A 9 mm toothed belt runs on an 80-tooth pulley, 75.6 mm over its teeth, and must not wander off the pulley's rear face; this part stops it there. The pulley offers a 30 mm hub to centre on and four M3 threads on a 50 mm circle. The belt's back runs at 78 mm diameter, fixed posts begin 48 mm from the axis, and a spare belt, 88 mm across inside its teeth when held round, must pass over the part. Side forces are slight because the small pulley also guides the belt, and 200 are needed a year.

It's a flat ring, so it is laser cut from 1.5 mm 5052 sheet and needs no further forming. Turning it in one piece with the pulley would mean starting from a larger blank, while the pulley comes from toothed stock.

The outside is 86 mm. That stands 4 mm above the belt's back, stays 5 mm clear of the posts, and still lets the spare belt slip over. The bore of 30.3 mm centres on the hub, and four 3.4 mm holes take the M3 screws.

The part in build123d (millimetres):

```python
"""Pulley flange."""

import math
from build123d import *

CLEARANCE = {3: 3.4, 4: 4.5, 5: 5.5}
GUIDE_D, GUIDE_T = 86, 1.5  # the large pulley's flange
GUIDE_BORE = 30.3
GUIDE_CIRCLE = 50
GUIDE_SCREWS = 4


def polar(radius, angle):
    return radius * math.cos(math.radians(angle)), radius * math.sin(math.radians(angle))


def ring(circle, count, start=0):
    return [polar(circle / 2, start + 360 * k / count) for k in range(count)]


GUIDE_HOLES = ring(GUIDE_CIRCLE, GUIDE_SCREWS, 45)

with BuildPart() as flange:
    with BuildSketch():
        Circle(GUIDE_D / 2)
        Circle(GUIDE_BORE / 2, mode=Mode.SUBTRACT)
        with Locations(*GUIDE_HOLES):
            Circle(CLEARANCE[3] / 2, mode=Mode.SUBTRACT)
    extrude(amount=GUIDE_T)

result = flange.part
```
